The middle of a small robot's forearm must hold two aluminium hubs in line with their shoulders 50 mm apart, without play, and let them be taken apart. Each hub has a spigot 9.96 mm in diameter and 10 mm long, with an M3 thread right across it, 6 mm from the shoulder, and the two threads must end up parallel so that the joints at both ends line up. The shoulders are 20 mm discs, the bending moment is 0.7 N m in indoor use, and 1,000 forearms are built a year.

Standard 13 x 2 mm tube in 6063-T6, sawn and faced to 50 mm, is most of the part already, and stays well inside the 20 mm shoulders. Its 9 mm bore isn't accurate enough to locate a hub, so each end is bored to 10 mm for the 9.96 mm spigot. The bore goes 11 mm deep, so the shoulder seats before the spigot's end does. A 0.3 mm chamfer leads it in.

Each end has one 3.2 mm hole, 6 mm in, through one wall only. A set screw goes through it into the spigot's thread and presses on the opposite wall, which jacks the hub over and takes out the remaining play. Both holes are on the same line along the tube, which keeps the two hubs aligned.

Over the bored ends the section modulus is 140 mm³, so 0.7 N m gives 5 MPa; even with the hole's stress raised threefold that is far below yield.

The part in CadQuery (millimetres):

```python
"""Forearm tube."""

import cadquery as cq

M3_HOLE = 3.2
EDGE = 0.3
HUB_L = 10
TUBE_D = 13
TUBE_WALL = 2
TUBE_L = 50
TUBE_SCREW = 6
TUBE_SEAT, TUBE_SEAT_L = 10, HUB_L + 1  # each end is bored to H7


def turned(*corners):
    """A solid of revolution about z, from its half section (r, z)."""
    return cq.Workplane("XZ").polyline(corners).close().revolve(360, (0, 0), (0, 1))


r, seat = TUBE_D / 2, TUBE_SEAT / 2
end = [(seat + EDGE, 0), (seat, EDGE), (seat, TUBE_SEAT_L), (r - TUBE_WALL, TUBE_SEAT_L)]
tube = turned((r, 0), (r, TUBE_L), *[(x, TUBE_L - z) for x, z in end], *end[::-1])
screws = (
    cq.Workplane("YZ")
    .pushPoints([(0, z) for z in (TUBE_SCREW, TUBE_L - TUBE_SCREW)])
    .circle(M3_HOLE / 2)
    .extrude(TUBE_D)
)

result = tube.cut(screws)
```
